A flying toy finds a hand below it by infrared light. The light source and a sensitive receiver sit about 8 mm apart in the same ball, and the receiver must see only light that comes back from outside. This part shields the source.

Distances run along the source's axis from its back:
- Source: 940 nm lamp, 3 mm across, 5.2 mm long; two 0.4 mm square legs leave its back, 2.54 mm apart.
- Circuit board edge: 0.9 mm behind the back.
- Ball: the axis crosses its surface 7.1 mm out, through an opening 4.6 mm wide. The surface there slopes by about 32° and lies further out on the receiver's side.
- Fitted by hand before soldering; it must stay on through falls.
- 300,000 a year.

Light must be stopped at the sides and behind the lamp, so the part is a boot rather than an open tube. Soft black TPE closes round the lamp and its legs by itself, and carbon black makes it opaque at 940 nm.

The bore is 2.95 mm, 0.05 mm tight on the lamp. The back is 0.8 mm thick and fits the 0.9 mm in front of the board. Its two 0.35 mm square holes stretch over the legs, which go in first.

Outside, the boot is 4.5 mm across, with a small step 4 mm up where the mould parts and the gate sits. On its axis it is 9 mm long, so it stands about 1 mm out of the ball, and the lamp's tip lies 3 mm inside the mouth.

The mouth is cut at 38°, close to the ball's slope, with the longer lip towards the receiver.

The part in FreeCAD (millimetres):

```python
"""Sensor sleeve. A boot: the emitter goes in legs first, and the back closes round them.

z runs outward from the boot's outer back, 0.8 behind the emitter's back; the receiver lies towards -x.
"""

import math
import FreeCAD as App
import Part
from FreeCAD import Vector

DRAFT = 0.6  # degrees, on the outside and on the bore above the step
PRESS = 0.05
EMITTER_D = 3
EMITTER_LEAD = 0.4
SENSOR_SLEEVE_D, SENSOR_SLEEVE_LONG, SENSOR_SLANT = 4.5, 9, 38
SENSOR_SLEEVE_BACK, SENSOR_SLEEVE_STEP_AT, SENSOR_SLEEVE_STEP = 0.8, 4, 0.1  # the shut back keeps the emitter's light out of the ball
LEAD_PITCH = 2.54


def sin(angle):
    return math.sin(math.radians(angle))


def drafted(r, high):
    """The radius that the draft leaves at this distance from the step, towards the back."""
    return r - high * sin(DRAFT)


r, bore_r, step, long = SENSOR_SLEEVE_D / 2, (EMITTER_D - PRESS) / 2, SENSOR_SLEEVE_STEP_AT, 1.5 * SENSOR_SLEEVE_LONG
flare = (long - step) * sin(DRAFT)

outside = [(0, 0), (drafted(r, step), 0), (r, step), (r - SENSOR_SLEEVE_STEP, step), (r - SENSOR_SLEEVE_STEP - flare, long)]
inside = [(bore_r + flare, long), (bore_r, step), (bore_r, SENSOR_SLEEVE_BACK), (0, SENSOR_SLEEVE_BACK)]
points = [Vector(x, 0, z) for x, z in outside + inside]
profile = Part.Face(Part.makePolygon(points + points[:1]))
sleeve = profile.revolve(Vector(0, 0, 0), Vector(0, 0, 1), 360)

back_edges = [e for e in sleeve.Edges if isinstance(e.Curve, Part.Circle) and abs(e.CenterOfMass.z) < 0.01]
sleeve = sleeve.makeFillet(0.3, back_edges)

size = 2 * long
beyond = Part.makeBox(size, size, size, Vector(-size / 2, -size / 2, 0))
beyond.rotate(Vector(0, 0, 0), Vector(0, 1, 0), SENSOR_SLANT)
beyond.translate(Vector(0, 0, SENSOR_SLEEVE_LONG))
sleeve = sleeve.cut(beyond)

lead = EMITTER_LEAD - PRESS
for x in (-LEAD_PITCH / 2, LEAD_PITCH / 2):
    sleeve = sleeve.cut(Part.makeBox(lead, lead, SENSOR_SLEEVE_BACK, Vector(x - lead / 2, -lead / 2, 0)))

result = sleeve
Part.show(result)
```
